Leads air from a robot vacuum's dust bin to its fan. Datum: robot's centre on the floor; x rearward, y right, z up, mm.
- Bin outlet: y ±42, z 28 to 57, in a wall at x 72 at z 64 that leans 0.6° forward going down. Seal: 3 foam, to be squeezed to about 2. The duct also closes the gap in the rear wall of the bin's well, up to z 63.7. That wall reaches back to x 75; its gap is y ±49.4 at the chassis roof and ±49.8 at the top.
- Fan: inlet 26 across at (120, 0), facing down at z 34.4; its housing begins at x 86. Seal: 2 foam.
- Below: a flat chassis roof at z 21.3, with 1.5 foam to be squeezed to 1. Two posts, 5.2 across with pilot holes for 2.2 screws, end at z 29, at (79.5, ±52).
- Suction: 1,800 Pa.
- Production: 100,000 a year.

The chassis roof can serve as the duct's floor. That leaves a hood open below, which moulds upward in PC-ABS with 1.6 mm walls and one slide for the bin's window.

A tall, shallow chamber stands behind the bin, and a low tunnel runs from it under the fan to a 26 mm hole. The front wall drafts by 0.6°, parallel to the bin's wall, so the foam between them is squeezed to 2 mm at every height. The tunnel's top at z 33 leaves 1.4 mm for the fan's 2 mm foam.

Suction pulls the hood down on its seal with 1,800 Pa × 2,900 mm² = 5 N, so two screws are enough. They sit in cups that drop over the posts and also locate the part.

The cost of the low build is a narrow tunnel: 40.8 × 10.1 mm, 410 mm², against 530 mm² at the fan's inlet.

The part in CadQuery (millimetres):

```python
"""Fan duct."""

import cadquery as cq

WALL = 3
THIN = 1.6
DRAFT = 0.6
CORNER_R = 0.8
SMALL_BOSS_D = 5.2
SMALL_CLEAR_D = 2.4
WELL_Z = 64  # lower edge of the collar round the bin's well
SEAL_GAP = 1
TUB_TOP = WELL_Z - 0.3
OUTLET_Y = 42
OUTLET_Z = (28, 57)
FAN_X = 120
FAN_INLET = 26
PLENUM_X, PLENUM_Y, PLENUM_TOP, TUNNEL_TOP = (73.6, 85), 49, TUB_TOP, 33
DUCT_SCREWS = [(79.5, 52), (79.5, -52)]
CUP_Z = 29
TANK_Z = (3, 18.2)
RECESS_Z = TANK_Z[1] + 0.1
RECESS_TOP = RECESS_Z + WALL
DUCT_Z = RECESS_TOP + SEAL_GAP


def plenum(top, r, inset=0):
    """The plenum behind the bin, with draft; r rounds its top."""
    outline = (
        cq.Sketch()
        .rect(PLENUM_X[1] - PLENUM_X[0] - 2 * inset, 2 * (PLENUM_Y - inset))
        .vertices()
        .fillet(max(3 - inset, 0.9))
    )
    return (
        cq.Workplane("XY", origin=(sum(PLENUM_X) / 2, 0, DUCT_Z))
        .placeSketch(outline)
        .extrude(top - DUCT_Z, taper=DRAFT)
        .faces(">Z")
        .edges()
        .fillet(r)
    )


def tunnel(top, r, inset=0):
    """The tunnel under the fan, with draft; r rounds its top."""
    x0, y = PLENUM_X[0] + 4, 22 - inset
    return (
        cq.Workplane("XY", origin=(0, 0, DUCT_Z))
        .moveTo(x0, -y)
        .lineTo(FAN_X, -y)
        .threePointArc((FAN_X + y, 0), (FAN_X, y))
        .lineTo(x0, y)
        .close()
        .extrude(top - DUCT_Z, taper=DRAFT)
        .faces(">Z")
        .edges()
        .fillet(r)
    )


def discs(points, d, z0, z1, draft=0):
    """Round bosses or holes from z0 to z1, with draft."""
    return (
        cq.Workplane("XY", origin=(0, 0, z0))
        .pushPoints(points)
        .circle(d / 2)
        .extrude(z1 - z0, taper=draft)
    )


# outer shape, with the corner between plenum and tunnel rounded
duct = plenum(PLENUM_TOP, CORNER_R + THIN).union(tunnel(TUNNEL_TOP, CORNER_R + THIN))
duct = duct.edges(
    cq.selectors.BoxSelector(
        (PLENUM_X[1] - 0.5, -23, DUCT_Z + 0.2), (PLENUM_X[1] + 0.5, 23, TUNNEL_TOP + 1)
    )
).fillet(CORNER_R)

# inside
duct = duct.cut(plenum(PLENUM_TOP - THIN, CORNER_R, THIN))
duct = duct.cut(tunnel(TUNNEL_TOP - THIN, CORNER_R, THIN))

# cups that sit over the chassis' posts and take a screw
duct = (
    duct.union(discs(DUCT_SCREWS, SMALL_BOSS_D + 3.6, DUCT_Z, CUP_Z + THIN, DRAFT))
    .cut(discs(DUCT_SCREWS, SMALL_BOSS_D + 0.6, DUCT_Z, CUP_Z, DRAFT))
    .cut(discs(DUCT_SCREWS, SMALL_CLEAR_D, CUP_Z, CUP_Z + THIN))
)

# outlet and fan inlet
outlet = (
    cq.Workplane("YZ", origin=(PLENUM_X[0] - 1, 0, sum(OUTLET_Z) / 2))
    .rect(2 * OUTLET_Y, OUTLET_Z[1] - OUTLET_Z[0])
    .extrude(4)
    .edges("|X")
    .fillet(2)
)
duct = duct.cut(outlet).cut(discs([(FAN_X, 0)], FAN_INLET, TUNNEL_TOP - THIN, TUNNEL_TOP))

result = duct
```
